Corner leg of a six-legged classroom robot, rocking on a fixed pivot.

- Pivot: M3 screw, the datum. The leg rocks about 61 degrees, once a turn at 50 rpm.
- Knee: M3 screw 34.9 mm above the pivot, where a push arm drives the leg.
- Foot: about 41 mm below the pivot, in line with the knee. A rubber cap made for a round-ended strip 12.7 x 1.5 mm covers the last 12.7 mm.
- A nylon standoff bears on the inner face at the pivot and a screw cover on the outer.
- Load: 50 N across the leg at the knee, with the foot held and the servo stalled near dead centre.
- It must fit any of the four corners. 8,000 a year, replaced by pupils.

The leg is a two-armed lever, so bending is greatest at the pivot, just where the hole is. There 50 x 34.9 = 1,745 N mm meets a section 12.7 mm deep and 1.5 thick less a 3.2 mm hole, which gives 44 MPa. Aluminium 5052-H32 yields near 190 MPa, so the strip that the foot cap calls for is strong enough as it is.

I cut it flat by laser and tumble it. The pivot lies at mid-length, with 34.9 mm to the knee and the same to the centre of the round tip. The whole leg is 82.5 mm long. It has no bend and no handed feature, so turning it over suits it to the other side and one spare covers all corners.

Two further 3.2 mm holes lie 19 mm either side of the pivot. The lower one ends 8 mm above the rubber cap.

The model, in CadQuery:

```python
"""End leg. About its pivot, with the foot toward +x."""

import cadquery as cq

SHEET = 1.5
HOLE = 3.2
LINK_W = 12.7
LEG_HALF = 34.9  # pivot to knee, and pivot to the centre of the round tip
LEG_SPARE = 19

result = (
    cq.Workplane("XY")
    .slot2D(2 * LEG_HALF + LINK_W, LINK_W)
    .pushPoints([(x, 0) for x in (-LEG_HALF, -LEG_SPARE, 0, LEG_SPARE)])
    .circle(HOLE / 2)
    .extrude(SHEET)
)
```
